A curved projection screen is made of three upright panels, side by side. At the top of each seam, the two neighbours must be held level and in line, or the picture shows a step.

- Each panel is 23 mm thick: a 20 mm aluminium rim between two thin skins.
- The rims' top faces are flush. Each has an M8 thread, 20 mm deep, 56.9 mm from the seam, measured straight across.
- The screen's radius at the rims is 1,631 mm.
- A panel weighs about 20 kg. It is shaken at up to 5 m/s² lengthways and 5 m/s² sideways, 7 m/s² together, so a joint sees some 140 N.
- The panels are adjusted on site before the joint is tightened.
- Four joints a year.

Alignment matters here, not strength. A flat strip across the seam, screwed to both rims, pulls their top faces into one plane and keeps the edges in line.

It is 5 mm 6061-T6, laser-cut to 24 x 144 mm with 8 mm corners. The 24 mm width matches the panels' 23 mm. Over this short length the arc leaves a straight line by only 1 mm, so the strip needn't be curved.

Two 9 mm holes sit 56.9 mm either side of the middle. They give the M8 screws 0.5 mm of play all round for the adjustment on site. After that, friction under the heads holds the setting.

Beside a hole, (24 - 9) × 5 = 75 mm² remain, so a pull of 140 N along the strip gives about 2 MPa. A push across it, from one panel's edge against the other's, bends it more: 140 × 56.9 = 8,000 N mm at each screw. The section modulus there is 5 × (24³ - 9³) / (6 × 24) = 455 mm³, so the stress is about 18 MPa. 6061-T6 yields at some 240 MPa.

With one screw in each panel, only friction keeps the strip from swinging under that push. Tighten the screws to 20 N m: each then clamps with about 12 kN, and at a friction of 0.15 and a mean radius of 5.5 mm it resists some 10,000 N mm.

The part in CadQuery (millimetres):

```python
"""Splice plate."""

import math
import cadquery as cq

SIDES = (-1, 1)
SCREEN_R = 1620
PANEL_ANGLE = 50
SKIN_T = 1.5
CORE_T = 20
RIM_R, RIM_HOLES = SCREEN_R + SKIN_T + CORE_T / 2, (-23, -11, 0, 11, 23)
SPLICE_T = 5


def on_circle(radius, angle):
    return radius * math.cos(math.radians(angle)), radius * math.sin(math.radians(angle))


SPLICE_HALF = on_circle(RIM_R, PANEL_ANGLE / 2 - RIM_HOLES[-1])
size = (24, 2 * SPLICE_HALF[1] + 30)
thickness = SPLICE_T
corner = 8
holes = [(0, s * SPLICE_HALF[1]) for s in SIDES]
hole_d = 9

result = (
    cq.Workplane("XY")
    .box(*size, thickness, centered=(True, True, False))
    .edges("|Z")
    .fillet(corner)
    .faces(">Z")
    .workplane(origin=(0, 0, thickness))
    .pushPoints(holes)
    .hole(hole_d)
)
```
